- Closes the joint between a moist-air duct and the steel roof of an oven cavity.
- Datum: middle of the oven's front plate, x right, y back; heights from the roof.
- The duct is open below. Its walls, 2 mm thick, end over the roof at x ±194 to 196 and y 48 to 50. They stop 3.1 mm above it at the front and 3.6 mm at the rear.
- Three lugs, 14 mm wide at x -185, 82 and 185, reach down to the roof from y = 48 backwards.
- Another duct enters through the rear wall at x 96 to 176, from y = 45 backwards.
- Steam holes lie within x -172 to 12, y 9.5 to 42.5, and stay open.
- The roof's front bend ends at y = 3.
- Pressure inside: about 50 Pa, estimated. Air is warm and wet.
- The duct is moulded, so its foot is not quite flat.
- 20,000 pieces a year.

A moulded foot on a painted sheet needs something soft that takes up both its slope and its unevenness. I use self-adhesive EPDM sponge, 5 mm thick. In a gap of 3.1 to 3.6 mm it is squeezed by 38 % at the front and 28 % at the rear.

The seal is one flat frame, 400 x 51 mm, cut on a steel-rule die. Its side strips are 10 mm wide and the rear one 11, so each duct wall lands well inside its strip. The window, 380 x 34 mm, leaves the steam holes free.

Three notches let the lugs through to the roof, since they and not the foam must set the height. A fourth gap, 80 mm wide, passes the second duct and cuts the rear strip right through. The 6 mm strip along the front then keeps the frame in one piece for sticking down.

The model, in FreeCAD:

```python
"""Duct seal. A frame of soft, self-adhesive EPDM sponge under the exhaust duct's foot, drawn at its free thickness.
x and y are the brief's; the roof, from which the brief counts heights, lies at z = 286 here."""

import FreeCAD as App
import Part
from FreeCAD import Vector

SHEET = 1
CEILING = 285
ROOF_Z = CEILING + SHEET
DUCT_X = 196
DUCT_Y = 50
DUCT_T = 2
SEAL_T = 5
LUG_W = 14
FLUE_X = (96, 176)
SENSOR = (-80, 26)
DUCT_STUDS = [11 - DUCT_X, FLUE_X[0] - 14, DUCT_X - 11]

front, rear = 3 * SHEET, DUCT_Y + 4


def round_corners(plate, radius):
    upright = [e for e in plate.Edges if e.BoundBox.ZLength > SEAL_T / 2]
    return plate.makeFillet(radius, upright)


# round the steam outlets
window = Part.makeBox(
    2 * DUCT_X - 12, 34, SEAL_T, Vector(6 - DUCT_X, SENSOR[1] - 34 / 2, ROOF_Z)
)
window = round_corners(window, 1)
flue = Part.makeBox(
    FLUE_X[1] - FLUE_X[0], 20, SEAL_T, Vector(FLUE_X[0], DUCT_Y - 20 / 2, ROOF_Z)
)
lugs = [
    Part.makeBox(LUG_W, 10, SEAL_T, Vector(x - LUG_W / 2, DUCT_Y - DUCT_T, ROOF_Z))
    for x in DUCT_STUDS
]

seal = Part.makeBox(
    2 * DUCT_X + 8, rear - front, SEAL_T, Vector(-DUCT_X - 4, front, ROOF_Z)
)
seal = round_corners(seal, 1)
for opening in [window, flue] + lugs:
    seal = seal.cut(opening)

result = seal.removeSplitter()
Part.show(result)
```
